- Outer skin of the rear of two locker doors on a delivery vehicle's right side. The doors meet at the middle and hinge at their far edges.
- x backward from the middle, z above the road.
- Neighbours: the front door's edge, 2 mm on the other side of the middle; a pillar panel from x 952; skins below at z 555 up to x 432, rising to z 674 at x 566. Above runs the body's opening, with its top at z 1,382.
- Behind it is bonded a folded pan of aluminium 5052, which lies on a soft gasket all round. Aluminium bars and blocks for hinges, latch and door stay are bonded to it too.
- A recessed handle enters at x 141, z 975: its cup is 54 × 194 mm, its rim 66 × 206. This door has no lock.
- People push the open door with up to 200 N at the handle.
- Sun to 40 °C, frost to -20 °C; it must stay flat. 120 a year.

Flatness decides the material. A plastic skin would match its neighbours, but over 946 mm and 40 K it would grow about 2 mm more than the aluminium pan bonded to it, and the door would bow off its gasket. So the skin is of the pan's own alloy, 5052, 2 mm thick, and both grow alike. The pan gives the stiffness against pushes; the skin closes it into a box.

It is laser-cut flat and painted. The outline keeps 2 to 4 mm from everything round it, with 4 mm between the two doors; the gap widens only at the rounded corners, to 27 mm at the upper one on the hinge side and to about 7 mm at the two in the middle. The lower edge steps up over the wheel with 20 mm radii, and the upper corner at the hinge side is rounded by 90 mm. Left sharp, the two corners at the middle would be points of 2 mm sheet, and the open door holds them out at z 558 and 1,379, where they could cut someone. So both are rounded by 5 mm, and all cut edges are broken by 0.5 mm ahead of painting.

The opening for the handle is 54.6 × 194.6 mm, so the cup drops in with 0.3 mm on each side and its rim covers the broken edge by 5.2 mm.

The part in FreeCAD (millimetres):

```python
"""Rear door skin. Here x runs forward from the middle, so the finished door lies at negative x; z is the height above the road."""

import FreeCAD as App
import Part
from FreeCAD import Vector
from math import acos, cos, degrees, radians, sin

SIDE_Y = 490
SEAM = 3
WAIST_Z = 675
SILL_Z = 557
STEP_X = (432, 566)  # the waist seam climbs from the sill between these
ROOF_Z, ROOF_R, ROOF_ANGLE, CORNER_R = 1455, 7500, 6.7, 370
OPENING = 73  # the side opening lies this far inside the contour


def polar(r, angle, centre=(0, 0)):
    return centre[0] + r * cos(radians(angle)), centre[1] + r * sin(radians(angle))


ROOF_CENTRE = (0, ROOF_Z - ROOF_R)
CORNER_CENTRE = polar(ROOF_R - CORNER_R, 90 - ROOF_ANGLE, ROOF_CENTRE)

DOOR_X = 948
DOOR_R = 90  # the upper corner away from the middle
SHEET = 2
DOOR_IN = SHEET - SIDE_Y
HANDLE = (141, 975)
HANDLE_SIZE = (66, 206)
FREE_CORNER_R, EDGE_BREAK = 5, 0.5  # the open door holds its free edge out among people


def arc(centre, r, start, end):
    """An arc on the door's inner face, between two angles in x and z."""
    points = [polar(r, angle, centre) for angle in (start, (start + end) / 2, end)]
    return Part.Arc(*[Vector(x, DOOR_IN, z) for x, z in points]).toShape()


def round_corner(solid, x, z, r):
    """Round the edge that runs through the sheet at x and z."""
    middle = Vector(x, DOOR_IN - SHEET / 2, z)
    return solid.makeFillet(r, [e for e in solid.Edges if e.CenterOfMass.distanceToPoint(middle) < 0.01])


def door_blank(centre_gap=2):
    """The front door, with its corners rounded."""
    low, high = SILL_Z + SEAM / 2, WAIST_Z + SEAM / 2
    inset = OPENING + SEAM
    roof_r, corner_r = ROOF_R - inset, CORNER_R - inset

    # the rounds touch the roof and corner arcs from inside
    door_angle = degrees(acos((DOOR_X - DOOR_R - CORNER_CENTRE[0]) / (corner_r - DOOR_R)))
    door_centre = polar(corner_r - DOOR_R, door_angle, CORNER_CENTRE)
    free_angle = degrees(acos((centre_gap + FREE_CORNER_R) / (roof_r - FREE_CORNER_R)))
    free_centre = polar(roof_r - FREE_CORNER_R, free_angle, ROOF_CENTRE)

    corners = [(centre_gap, free_centre[1]), (centre_gap, low), (STEP_X[0] - 1, low),
               (STEP_X[1] - 1, high), (DOOR_X, high), (DOOR_X, door_centre[1])]
    lines = Part.makePolygon([Vector(x, DOOR_IN, z) for x, z in corners])
    wire = Part.Wire(lines.Edges + [
        arc(door_centre, DOOR_R, 0, door_angle),
        arc(CORNER_CENTRE, corner_r, door_angle, 90 - ROOF_ANGLE),
        arc(ROOF_CENTRE, roof_r, 90 - ROOF_ANGLE, free_angle),
        arc(free_centre, FREE_CORNER_R, free_angle, 180),
    ])
    solid = Part.Face(wire).extrude(Vector(0, -SHEET, 0))

    solid = round_corner(solid, STEP_X[0] - 1, low, 20)
    solid = round_corner(solid, STEP_X[1] - 1, high, 20)
    solid = round_corner(solid, DOOR_X, high, 3)
    return round_corner(solid, centre_gap, low, FREE_CORNER_R)


def door_skin():
    (x, z), (width, height) = HANDLE, HANDLE_SIZE
    opening = Part.makeBox(width - 2 * 5.7, SHEET, height - 2 * 5.7,
                           Vector(x - width / 2 + 5.7, -SIDE_Y, z - height / 2 + 5.7))
    opening = opening.makeFillet(16.3, [e for e in opening.Edges if e.BoundBox.YLength > SHEET / 2])
    skin = door_blank().cut(opening)
    # all cut edges, on both faces
    return skin.makeChamfer(EDGE_BREAK, [e for e in skin.Edges if e.BoundBox.YLength < SHEET / 2])


result = door_skin().mirror(Vector(0, 0, 0), Vector(1, 0, 0))
Part.show(result)
```
